Left plate of a breaker's spring mechanism. Places: y/z in mm from front and bottom edges.

- Outer face bolts to the breaker: M8 at 17.5/12, 72.5/12, 117.5/12; M10 at 122/292.
- Crossbars butt 5 inside that face: M8 at 27/393, 99/393; M6 at 56/37; flush M6 at 8/57, 137/270.
- Pressed housings: 32 at 60/134, 86/67; 20 at 25.4/78.7, 37.7/195.3, 80/282. The first, third and fourth shafts mesh.
- Rod, 17, at 67/381 presses down with 1.2 kN; shaft 60/134 pulls up.
- Gearmotor: spigot 18 at 32/227.8, its pinion meshes with a gear on the fourth shaft; M5 on a 47 square round 32/246.
- Screws: M5 at 16/291, 54/291, 86/353, 114/205; M4 at 4.5/171, 4.5/184, 22/113.
- Damper tenon 11x16 at 124/131. Grommet 10 at 108/37. Lead hole 9 at 50/357. Spare M4 at 16/349.
- Pins, studs: 5 at 72.6/112.9; 6 at 10/135.7, 17/243, 22/97; 8.5 at 114/183; 10 at 77.2/203, 15/315.
- Switch screws M3 at 42.9/70.7, 65.1/60.4, adjustable ±1.5 in height.
- Latches behind 104/240 need greasing.
- Indoors; 1,500 yearly.

This is a flat part with some forty openings, so it is laser-cut from S235 sheet. At 1,500 a year that saves a press tool. The laser is not accurate enough for gear centres, so the housing seats and the motor's spigot hole are bored afterwards and held in position to 0.08 mm. Nickel protects the plate, with the fitted bores masked.

The crossbars fix the thickness at 5 mm. That also takes the whole head of a countersunk M6 screw, which sinks 3.7 mm.

The rod pushes down and the shaft pulls up, so the plate works as a strut between them. A 50 x 46 mm window gives access for grease. In the row of the lower motor screws about 70 mm of width remains: 1,200 N / (70 x 5 mm²) = 3.4 MPa on average.

The switch screws sit in upright slots with 3 mm of travel, so the switching point can be set. The outline and the window have 0.3 mm chamfers for the hands.

The model, in build123d:

```python
"""Left plate."""

import math
from build123d import *

def polar(centre, radius, angle):
    return (centre[0] + radius * math.cos(math.radians(angle)), centre[1] + radius * math.sin(math.radians(angle)))


def heading(start, end):
    return math.degrees(math.atan2(end[1] - start[1], end[0] - start[0]))


def swung(centre, own, angle):
    """Where a point of a lever lies when the lever stands at an angle on its pivot."""
    return polar(centre, math.hypot(*own), heading(AXIS, own) + angle)


def meet(a, from_a, b, from_b):
    """The place at these distances from a and b, to the left of the way from a to b."""
    apart = math.dist(a, b)
    return polar(a, from_a, heading(a, b) + math.degrees(math.acos((from_a**2 + apart**2 - from_b**2) / (2 * from_a * apart))))


def width(span):
    return span[1] - span[0]


AXIS = (0, 0)
UNDERSIZE = 0.02  # off the bore that takes a dowel or a ball bearing
LOOSE = 0.2  # in all, round the damper's tenon
EDGE = 0.3
CLEARANCE_HOLE = {3: 3.4, 4: 4.5, 5: 5.5, 6: 6.6, 8: 9}
RIVET_HEAD = 1.2
SUNK_HEAD = {3: (6.72, 2), 6: (13.44, 4)}  # diameter, key
PLATE_T, PLATE_H = 5, 403
FOOT_L, WAIST_L, HEAD_L = 135, 146, 123
FOOT_HOLES = [(y, 12) for y in (17.5, 72.5, 117.5)]  # M8 to the breaker's frame
FIXING_HOLE, FIXING_D = (122, 292), 11  # M10 to the breaker's frame
LEAD_HOLE = (50, 357)
EARTH = (86, 353)
SPARE_HOLE = (16, 349)  # M4
REAR_WINDOW = ((104, 240), (50, 46))
TOP_BARS = [(27, 393), (99, 393)]
BOTTOM_BAR_AT = (8, 57)
REAR_POST = (137, 270)
STOP_ROD = (56, 37)
BUFFER = (24, 18)
HOUSING_D = 32
HALF_HOUSING_D = 20
BUSH_D = 20
MAIN = (60, 134)
MODULE = 1.5
GEAR_Z, UPPER_Z, LOWER_Z, OUTER_Z, MOTOR_Z = 75, 12, 12, 31, 13  # both pinion shafts have twelve teeth, so that they index in quarters
UPPER_ANGLE, LOWER_ANGLE, MOTOR_ANGLE = 110, 238, 100
UPPER = polar(MAIN, MODULE * (GEAR_Z + UPPER_Z) / 2, UPPER_ANGLE)
LOWER = polar(MAIN, MODULE * (GEAR_Z + LOWER_Z) / 2, LOWER_ANGLE)
MOTOR_SHAFT = polar(UPPER, MODULE * (OUTER_Z + MOTOR_Z) / 2, MOTOR_ANGLE)
MOTOR = (32, 246)
MOTOR_SCREW_PITCH = 47
MOTOR_SCREWS = [(MOTOR[0] + a * MOTOR_SCREW_PITCH / 2, MOTOR[1] + b * MOTOR_SCREW_PITCH / 2) for a in (-1, 1) for b in (-1, 1)]
MOTOR_SPIGOT = 18
ROD, ROD_D = (67, 381), 17
ROD_FILLET = 0.8
LIFTER = polar(MAIN, 50, 178)
LIFTER_D = 6
CLOSING_PIVOT, AXLE_SPIGOT = (114, 183), (8.5, 4)  # the spigots take the knock with which the roller lands on the latch
HOLD_R = 30
HOLD_ROLLER_D = 16
LATCH_REACH = math.sqrt(math.dist(MAIN, CLOSING_PIVOT) ** 2 - HOLD_R**2)
HELD_AT = meet(MAIN, HOLD_R, CLOSING_PIVOT, LATCH_REACH)
CLOSING_ANGLE = heading(CLOSING_PIVOT, HELD_AT)
LATCH_L, LATCH_ROOT, LATCH_NOSE = LATCH_REACH - HOLD_ROLLER_D / 2, 11, 6  # its length, and its half widths
LATCH_ANCHOR = (114, 205)
HALF = (80, 282)
OUTPUT = (86, 67)
DAMPER_BAR = (11, 16)
TENONS = [(124, 131), (133, 131)]
STOP_PIN = 5
RELEASE_TURN = 18
BUFFER_STUD_D = 10
CLOSING_STOP_ARM = 35
LATCH_TAPER = math.atan((LATCH_ROOT - LATCH_NOSE) / (LATCH_L + 1))
CLOSING_STOP = swung(CLOSING_PIVOT, (CLOSING_STOP_ARM, -LATCH_ROOT * math.cos(LATCH_TAPER) - BUFFER[0] / 2), CLOSING_ANGLE + math.degrees(LATCH_TAPER) - RELEASE_TURN)
BRIDGE_SCREWS = [(16, 291), (54, 291)]
YELLOW, WHITE = (17, 243), (15, 315)
STUD_D = 6
FLAG_BUSH_D = 11
LEVER = (22, 97)
LEVER_ANGLE = 6
LEVER_R = 8
LEVER_STOP = swung(LEVER, (52, LEVER_R + STOP_PIN / 2), LEVER_ANGLE)
LEVER_ANCHOR = (22, 113)
SWITCH = (54, 65.5)
SWITCH_SLOT = (3, 3.6)  # travel and width: the stack is set so that it cuts the motor off 3 degrees past dead centre
SWITCH_HOLES = [(-11.1, 5.15), (11.1, -5.15)]
SWITCH_SCREWS = [swung(SWITCH, hole, 0) for hole in SWITCH_HOLES]
BRACKET_SCREWS = [(4.5, 184), (4.5, 171)]
GROMMETS = [(108, 37), (108, 29)]
GROMMET = (10, 7)


def side(x=0):
    return Plane.YZ.offset(x)


def boss(d, span, *places, mode=Mode.ADD):
    with BuildSketch(side(span[0])) as circles:
        with Locations(*(places or [AXIS])):
            Circle(d / 2)
    extrude(circles.sketch, amount=width(span), mode=mode)


def bore(d, span, *places):
    boss(d, span, *places, mode=Mode.SUBTRACT)


def seat(d, span, *places):
    """A bore that fits, or that lies open to the hand, with a chamfer at each mouth."""
    start, end = span
    with BuildSketch() as section:
        Polygon((start, 0), (end, 0), (end, d / 2 + EDGE), (end - EDGE, d / 2), (start + EDGE, d / 2), (start, d / 2 + EDGE), align=None)
    for place in places or [AXIS]:
        revolve(Pos(0, *place) * section.sketch, Axis((0, *place), (1, 0, 0)), mode=Mode.SUBTRACT)


def rivet_holes(d, x, way, *places):
    """For the tails of studs; countersunk in the face at x, which looks this way."""
    with Locations(*[Plane((x, *place), z_dir=(way, 0, 0)) for place in places]):
        CounterSinkHole(d / 2, d / 2 + RIVET_HEAD, 2 * PLATE_T, 90)


def side_plate(outside, tenon, *windows):
    """What both plates have; outside is the x of the face that looks away from the frame."""
    through = (0, PLATE_T)
    with BuildPart() as plate:
        with BuildSketch(side()) as outline:
            with BuildLine():
                Polyline((HEAD_L, 368), (HEAD_L, 383), (105, PLATE_H), (9, PLATE_H), (0, 391), (0, 0), (FOOT_L, 0), (FOOT_L, 100), (WAIST_L, 125), (WAIST_L, 325), (126, 325))
                throat = JernArc((126, 325), (-1, 0), 15, -90)
                TangentArc(throat @ 1, (HEAD_L, 368), tangent=throat % 1)
            make_face()
            fillet(outline.vertices().filter_by(lambda corner: round(corner.X) not in (111, 126)), 6)
            for place, size in windows:
                with Locations(place):
                    RectangleRounded(*size, 8, mode=Mode.SUBTRACT)
        extrude(amount=PLATE_T)
        with Locations((PLATE_T / 2, *tenon)):
            Box(PLATE_T, *[size + LOOSE for size in DAMPER_BAR], mode=Mode.SUBTRACT)
        bore(CLEARANCE_HOLE[8], through, *TOP_BARS)
        seat(CLEARANCE_HOLE[8], through, *FOOT_HOLES)
        seat(FIXING_D, through, FIXING_HOLE)
        bore(CLEARANCE_HOLE[6], through, STOP_ROD)
        bore(CLEARANCE_HOLE[5], through, *BRIDGE_SCREWS)
        seat(ROD_D, through, ROD)
        with Locations(Plane((PLATE_T - outside, *ROD), z_dir=(-1 if outside else 1, 0, 0))):
            CounterSinkHole(ROD_D / 2, ROD_D / 2 + ROD_FILLET, PLATE_T, 90)
        seat(HOUSING_D, through, MAIN, OUTPUT)
        seat(BUSH_D, through, LOWER)
        seat(HALF_HOUSING_D, through, HALF)
        seat(AXLE_SPIGOT[0], through, CLOSING_PIVOT)
        with Locations(*[Plane((outside, *place), z_dir=(1 if outside else -1, 0, 0)) for place in (BOTTOM_BAR_AT, REAR_POST)]):
            CounterSinkHole(CLEARANCE_HOLE[6] / 2, SUNK_HEAD[6][0] / 2, PLATE_T, 90)
    return plate.part


def open_rims(face):
    """The outline of a side plate, and the windows that nothing fills."""
    return [rim for rim in face.wires() if rim.edges().filter_by(GeomType.LINE) and rim.bounding_box().size.Y > max(DAMPER_BAR)]


def break_edges(plate):
    chamfer([edge for face in plate.faces().filter_by(Plane.YZ) for rim in open_rims(face) for edge in rim.edges()], EDGE)


through = (0, PLATE_T)
with BuildPart() as plate:
    add(side_plate(0, TENONS[0], REAR_WINDOW))
    seat(BUSH_D, through, UPPER)
    seat(MOTOR_SPIGOT, through, MOTOR_SHAFT)
    bore(CLEARANCE_HOLE[5], through, *MOTOR_SCREWS)
    seat(CLEARANCE_HOLE[8], through, LEAD_HOLE)
    bore(GROMMET[0], through, GROMMETS[0])
    seat(FLAG_BUSH_D - 1, through, WHITE)
    seat(LIFTER_D - UNDERSIZE, through, LIFTER)
    seat(STOP_PIN - UNDERSIZE, through, LEVER_STOP)
    rivet_holes(STUD_D, PLATE_T, 1, YELLOW, LEVER)
    bore(5, through, EARTH, LATCH_ANCHOR)  # M5
    bore(4, through, SPARE_HOLE, LEVER_ANCHOR, *BRACKET_SCREWS)  # M4
    rivet_holes(BUFFER_STUD_D, 0, -1, CLOSING_STOP)
    with BuildSketch(side()):
        with Locations(*SWITCH_SCREWS):
            SlotCenterToCenter(*SWITCH_SLOT, rotation=90)
    extrude(amount=PLATE_T, mode=Mode.SUBTRACT)
    break_edges(plate)

result = plate.part
```
